A robot arm's elbow is two equal hollow links, face to face. Design one. Datum: z is the elbow axis, z = 0 the joint face between the two.

- Seat A: on z, opening at z = 0. Seat B: parallel to y at x 82.5, z 0, opening toward −y at y −124.
- Both must fit a 98 mm drive cartridge, 32 mm deep against a shoulder. Its tail, 84 mm across, runs on to 78 mm from the joint face. Beyond that, up to 95 mm, there are only a brake magnet, an encoder disc, plugs and a three-legged bridge; in seat B a gap between the legs faces the elbow axis.
- Four radial M5 screws, 24 mm in. Seat A: at 38, 98, 218 and 278 degrees from x. Seat B: 30 degrees to either side of ±z.
- The other link's 110 mm barrel turns about z, below z = 0.
- A cover closes the z end at z 80: three M3 on a radius of 48, at −37, 83 and 203 degrees; 86 mm opening.
- Leads pass from seat to seat.
- Two 6 mm holes take flush blind plugs, at (103, −66, 54.5) and (115.5, −63.5, −41.5).
- Torque: 157 N m peak. Forty a year.

Two bores at right angles, joined by a curved passage for leads: a mill can't reach that inside, and 40 a year won't pay for a die. I sand-cast it in A356 round a single core.

Strength hardly matters. 157 N m in a 110 mm tube with a 4 mm wall gives about 2 MPa of shear, so 4 mm is set by what will cast soundly. Round the seats it grows to 6 mm, or 5.2 mm at seat A's shoulder after the draft, which gives the countersunk screws their metal.

The mould parts at z = 0, and the barrel gets 1.5 degrees of draft along the pull. Seats and joint faces carry 2 mm of stock and are bored after casting, since they locate the drives. Each face stops 0.5 mm short of the joint, so the links never rub.

Seat B's tube crosses beside the other link's barrel, so I hollow its flank to 114 mm, 2 mm clear all round. The open end at z 80 supports the core and later lets the drive's tail through.

Left as cast, two surfaces would run too close to the tail: it would have 1 mm a side in an 86 mm opening, and less than 1 mm in seat B beside the hollowed flank. A sand core can sit a millimetre off, so an 86 mm bore follows each seat in the same setting and gives the tail a true 1 mm a side. At A it goes right through, and the opening is cast at 82 mm to leave it stock. At B it ends 79 mm from the joint face, where it leaves 2.9 mm of wall, or 1.9 mm if the core sits that millimetre toward the tail.

The model, in CadQuery:

```python
"""Elbow link."""

import math
import cadquery as cq

UPPER_ARM = 316
ELBOW_OFFSET = 82.5
SHOULDER_SEAM = 192  # seat B's joint face, from the shoulder
ELBOW_SEAM = UPPER_ARM - SHOULDER_SEAM  # the same face, from the elbow axis
SEAM_GAP = 0.5  # each link ends this far short of its seam
LINK_D = 110
LINK_WALL = 4
CAST_STOCK = 2  # on faces and bores that are machined
CAST_DRAFT = 1.5
ELBOW_ROWS = (  # x toward the tube, y along it, both from the elbow axis
    (27.5, -126, 137.5, -126, 55, 55, 2, 2), (27.5, -106, 137.5, -106, 55, 55, 2, 2), (27.5, -88, 137.5, -84, 56, 55, 2, 2),
    (25, -75, 134, -50, 62, 54, 2.3, 2), (21, -66, 122, -21, 71, 50, 2.6, 2), (17, -61, 96, -4, 80, 40, 3, 2.1),
    (12, -57, 67, -2, 94, 26, 3.4, 2.7), (6, -55.5, 55.5, 2, 114, 16, 4, 3.6), (-4, -55, 52, 18, 132, 12, 4.6, 4.6), (-18, -52, 45, 32, 140, 12, 5, 5))
NECK_ANGLE = -37  # from the barrel toward the tube
ELBOW_CLOCK = NECK_ANGLE + 15  # of the barrel's screws, clear of both necks
SEAT_D = 98
SEAT_DEPTH = 32
SEAT_SCREW_Z, SEAT_SCREW_ANGLES = 24, (60, 120, 240, 300)  # radial screws on both sides of each seam
SEAT_SCREW_SUNK, RECESS_D, RECESS_STEP = 1.5, 11, 0.6
SEAT_SCREW_M = 5
SEAT_SINK = 9
LINK_PLUG_D = 6
ELBOW_PLUGS = (((103, -66, 54.5), (4, -1, 9)), ((115.5, -63.5, -41.5), (7, 1, -7.5)))
SCOOP_D = 114  # room for the neighbour's barrel
ELBOW_CUT, ELBOW_MOUTH_D, ELBOW_LIP = 80, 86, 6  # the cover's seat
TAIL_BORE_END = 79  # of seat B's clearing bore, from the joint face
ELBOW_SCREWS = (48, (NECK_ANGLE, NECK_ANGLE + 120, NECK_ANGLE + 240))


def polar(radius, angle, z=0):
    return cq.Vector(radius * math.cos(math.radians(angle)), radius * math.sin(math.radians(angle)), z)


def circle_of(radius, angles, z=0):
    return [polar(radius, angle, z) for angle in angles]


def spaced(count, first=0):
    return [first + k * 360 / count for k in range(count)]


def rod(d, z0, z1, at):
    return cq.Workplane(at).workplane(offset=z0).circle(d / 2).extrude(z1 - z0)


def turned(profile, at=cq.Plane.XY()):
    """The corners (diameter, z), revolved about z."""
    return (
        cq.Workplane(at)
        .transformed(rotate=(90, 0, 0))
        .polyline([(d / 2, z) for d, z in profile])
        .close()
        .revolve(360, (0, 0, 0), (0, 1, 0))
    )


def all_above(z):
    return cq.Workplane("XY", origin=(0, 0, z)).box(400, 400, 200 - z, centered=(True, True, False))


def facing(point, way):
    """A place whose z points along way."""
    return cq.Plane(origin=point, normal=way)


PITCH = {3: 0.5}
CLEARANCE = {5: 5.5}


def plain(at, out, d, depth):
    return turned([(0, -depth - 0.3 * d), (d, -depth), (d, 1), (0, 1)], facing(at, out))


def sunk(at, out, m, depth, sink, recess):
    """recess: how far a bore for the countersink reaches out from the head."""
    d = CLEARANCE[m]
    return turned([(0, -depth - 0.3 * d), (d, -depth), (d, (d - sink) / 2), (sink, 0),
                   (RECESS_D, RECESS_STEP),  # the rim of the drill's point
                   (RECESS_D, recess), (0, recess)], facing(at, out))


def tapped(at, out, m, depth):
    d, end = m - PITCH[m], depth + 2 * PITCH[m]
    return turned([(0, -end - 0.3 * d), (d, -end), (d, -depth), (m, -depth), (m, 1), (0, 1)], facing(at, out))


def section_points(row, count=64):
    """Points round one section, from the chord's first end over the top and back underneath. Fullness 2 is an ellipse, 5 nearly square."""
    xa, ya, xb, yb, above, below, full_a, full_b = row
    points = []
    for angle in spaced(count):
        c, s = -math.cos(math.radians(angle)), math.sin(math.radians(angle))
        full = full_a if c < 0 else full_b
        reach = (abs(c) ** full + abs(s) ** full) ** (-1 / full)
        share = (1 + c * reach) / 2
        points.append(cq.Vector(xa + (xb - xa) * share, ya + (yb - ya) * share, s * reach * (above if s > 0 else below)))
    return points


def evened(rows, count):
    """Rows at even steps, on curves that pass through the given ones and never overshoot them."""
    steps = [math.dist(a[:2], b[:2]) + math.dist(a[2:4], b[2:4]) for a, b in zip(rows, rows[1:])]
    rates = [[(v - u) / h for u, v in zip(a, b)] for a, b, h in zip(rows, rows[1:], steps)]
    slopes = [rates[0], *([2 * p * q / (p + q) if p * q > 0 else 0 for p, q in zip(a, b)] for a, b in zip(rates, rates[1:])), rates[-1]]
    out = []
    for i in range(count):
        s, k = i * sum(steps) / (count - 1), 0
        while k < len(steps) - 1 and s > steps[k]:
            s, k = s - steps[k], k + 1
        t, h = s / steps[k], steps[k]
        out.append([(1 + 2 * t) * (1 - t) ** 2 * a + t * (1 - t) ** 2 * h * p + t * t * (3 - 2 * t) * b + t * t * (t - 1) * h * q
                    for a, b, p, q in zip(rows[k], rows[k + 1], slopes[k], slopes[k + 1])])
    return out


def lofted(rings):
    """A smooth solid through closed rings of points, with flat ends."""
    skin = cq.Face.makeSplineApprox([ring + ring[:1] for ring in rings], tol=0.15, minDeg=3, maxDeg=3)
    ends = [cq.Face.makeFromWires(cq.Wire.assembleEdges([edge])) for edge in skin.Edges()
            if (edge.startPoint() - edge.endPoint()).Length < 1e-4]
    return cq.Workplane(obj=cq.Solid.makeSolid(cq.Shell.makeShell([skin, *ends])))


def inset(rings, wall):
    """The rings of the room inside a body; wall is a function of the place."""
    inner = []
    for i, ring in enumerate(rings):
        before, after = rings[max(i - 1, 0)], rings[min(i + 1, len(rings) - 1)]
        middle = sum(ring, cq.Vector()) * (1 / len(ring))
        square = (ring[0] - middle).cross(ring[len(ring) // 4] - middle).normalized()
        inner.append([])
        for j, point in enumerate(ring):
            inward = square.cross(ring[(j + 1) % len(ring)] - ring[j - 1]).normalized()
            run = after[j] - before[j]
            steep = min(math.hypot(1, run.dot(inward) / max(abs(run.dot(square)), 0.1)), 2.2)
            inner[-1].append(point + inward * (steep * wall(point)))
    return inner


def rings_of(rows, count):
    return [section_points(row) for row in evened(rows, count)]


def elbow_rings(rows, count):
    """The barrel stands along the pull, and has draft."""
    lean = math.tan(math.radians(CAST_DRAFT)) / (LINK_D / 2)

    def drafted(p):
        share = 1 - lean * (p.z if p.x < 0 else abs(p.z)) * min(max((80 - math.hypot(p.x, p.y)) / 24, 0), 1)
        return cq.Vector(p.x * share, p.y * share, p.z)

    return [[drafted(p) for p in ring] for ring in rings_of(rows, count)]


def elbow_body():
    nose = [(*polar(LINK_D / 2, NECK_ANGLE + 180 + turn).toTuple()[:2], *polar(LINK_D / 2, NECK_ANGLE + 180 - turn).toTuple()[:2], *ELBOW_ROWS[-1][4:])
            for turn in (90, 75, 60, 45, 32, 20, 10, 4)]
    return lofted(elbow_rings((*ELBOW_ROWS, *nose), 90))


# A cartridge's seat: on the seam, z into the link
ELBOW_TUBE = cq.Plane((ELBOW_OFFSET, -ELBOW_SEAM, 0), (1, 0, 0), (0, 1, 0))
ELBOW_BARREL = cq.Plane((0, 0, 0), polar(1, ELBOW_CLOCK), (0, 0, 1))
CORE_PRINT = 25


def seat_holes(seat):
    return [sunk(seat.toWorldCoords(polar(LINK_D / 2 - SEAT_SCREW_SUNK, angle, SEAT_SCREW_Z)),
                 seat.toWorldCoords(polar(1, angle)) - seat.origin, SEAT_SCREW_M, 6, SEAT_SINK, 12)
            for angle in SEAT_SCREW_ANGLES]


def seat_cut(seat):
    """The seam's face and the bore, with its lead-in."""
    d, face_d = SEAT_D, LINK_D + 4
    return turned([(0, -2 * CAST_STOCK), (face_d, -2 * CAST_STOCK), (face_d, SEAM_GAP), (d + 1, SEAM_GAP), (d, SEAM_GAP + 0.5), (d, SEAT_DEPTH),
                   (0, SEAT_DEPTH)], seat)


def elbow_room():
    cored, mouth = SEAT_D - 2 * CAST_STOCK, ELBOW_MOUTH_D - 2 * CAST_STOCK
    return (
        lofted(inset(rings_of(ELBOW_ROWS, 50), lambda p: LINK_WALL + 0.03 * max(p.z - 10, 0)))
        .cut(rod(LINK_D + 2, -10, SEAT_DEPTH + 4, ELBOW_TUBE))
        .cut(all_above(ELBOW_CUT - ELBOW_LIP))
        .cut(turned([(0, -60), (SCOOP_D + 2 * LINK_WALL, -60), (SCOOP_D + 2 * LINK_WALL, LINK_WALL), (LINK_D - 2, LINK_WALL + 7),
                     (LINK_D - 2, SEAT_DEPTH + 4), (0, SEAT_DEPTH + 4)]))
        .union(rod(cored, -CORE_PRINT, SEAT_DEPTH + 6, ELBOW_TUBE))
        .union(turned([(0, -58), (SCOOP_D, -58), (SCOOP_D, SEAM_GAP - CAST_STOCK), (cored, SEAM_GAP - CAST_STOCK), (cored, SEAT_DEPTH + 5),
                       (cored + 4, SEAT_DEPTH + 10),
                       (cored - 2, ELBOW_CUT - ELBOW_LIP - 1), (mouth, ELBOW_CUT - ELBOW_LIP - 1), (mouth, ELBOW_CUT + CORE_PRINT),
                       (0, ELBOW_CUT + CORE_PRINT)]))
    )


def elbow_holes():
    return ([tapped(p, (0, 0, 1), 3, 8) for p in circle_of(*ELBOW_SCREWS, ELBOW_CUT)]
            + [plain(point, out, LINK_PLUG_D, 9) for point, out in ELBOW_PLUGS])


def make_elbow_link():
    """Either of the two equal links."""
    holes = [*seat_holes(ELBOW_TUBE), *seat_holes(ELBOW_BARREL), *elbow_holes()]
    return (
        elbow_body()
        .cut(all_above(ELBOW_CUT))
        .cut(elbow_room())
        .cut(seat_cut(ELBOW_TUBE))
        .cut(seat_cut(ELBOW_BARREL))
        .cut(cq.Compound.makeCompound([hole.val() for hole in holes]))
        # Bored in the same setting as the seats, to clear the drive's tail wherever the core has sat
        .cut(rod(ELBOW_MOUTH_D, SEAT_DEPTH - 1, TAIL_BORE_END, ELBOW_TUBE))
        .cut(rod(ELBOW_MOUTH_D, SEAT_DEPTH - 1, ELBOW_CUT + 1, ELBOW_BARREL))
    )


result = make_elbow_link()
```
